If a kerb catches the end of our snow plough's blade, something cheap must fail before the actuator that angles the blade. Make that the pin which joins the two.

All sizes run from the pin's middle, the same both ways. The actuator's rod is 20 mm across, with an 8.3 mm hole, and fills 0 to 10 mm. Steel bosses with 8.3 mm holes run from 10.5 to 29 mm, then 6 mm plates to 35 mm. The load goes from the rod to both sides.

Hard work at the blade's end puts 3,650 N on the pin, and it must survive that. The actuator holds 6,000 N, and the pin must part below it. An owner changes it outdoors, and the broken pieces must come out easily. Expect salt water. The need is 300 a year, plus spares.

The pin has to part between 3,650 and 6,000 N, so I aim for 5,300 N. Plain 8 mm bar would be far too strong, so two necks set the load. Brass C360 shears at about 234 MPa, breaks with little bending, does not rust into its holes and turns quickly. Two 3.8 mm necks have 22.7 mm² between them, which gives 5.3 kN. Test pins from each bar batch should confirm it.

The necks are 1.3 mm wide and centred 10.25 mm from the middle, right at the 0.5 mm gaps between rod and bosses. The break therefore falls where the parts slide past each other, and each piece can be pushed out.

Grooves for 6 mm E-clips lie just outside the plates, with 0.1 mm of play, and 1.7 mm of bar remains beyond them. That makes the pin 75.2 mm long. Both ends are chamfered, and it goes in either way round.

CAD program (build123d, mm):

```python
"""Swing pin."""

from build123d import *

SIDES = (1, -1)  # toward the pin's two ends
PLATE = 6  # the plates outside the bosses
PIVOT_SLEEVE = 53
BUSH_FLANGE = 2
PIVOT_PLAY = 0.5
PIVOT_GAP = PIVOT_SLEEVE / 2 + BUSH_FLANGE + PIVOT_PLAY
ROD_D = 20
EYE_GAP = ROD_D / 2 + 0.5
E_CLIP = {6: (12, 0.7), 9: (18.5, 1.1)}  # DIN 6799, by its groove: outside and thickness
CLIP_PLAY, CLIP_LAND = 0.1, 1.7
SHEAR_PIN_D, SHEAR_NECK, SHEAR_GROOVE = 8, 3.8, 1.3  # parts at 5300 N, below the 6000 N that the actuator holds
SHEAR_PLANE, SHEAR_GRIP = (ROD_D / 2 + EYE_GAP) / 2, PIVOT_GAP + PLATE + CLIP_PLAY
SHEAR_CLIP_GROOVE = E_CLIP[6][1] + CLIP_PLAY
SHEAR_HALF = SHEAR_GRIP + SHEAR_CLIP_GROOVE + CLIP_LAND

with BuildPart() as pin:
    Cylinder(SHEAR_PIN_D / 2, 2 * SHEAR_HALF)
    chamfer(pin.edges().filter_by(GeomType.CIRCLE), 0.5)
    with BuildSketch(Plane.XZ):
        for d, width, z in ((SHEAR_NECK, SHEAR_GROOVE, SHEAR_PLANE), (6, SHEAR_CLIP_GROOVE, SHEAR_GRIP + SHEAR_CLIP_GROOVE / 2)):
            with Locations(*[(d / 2, s * z) for s in SIDES]):
                Rectangle(SHEAR_PIN_D, width, align=(Align.MIN, Align.CENTER))
    revolve(axis=Axis.Z, mode=Mode.SUBTRACT)

result = pin.part
```
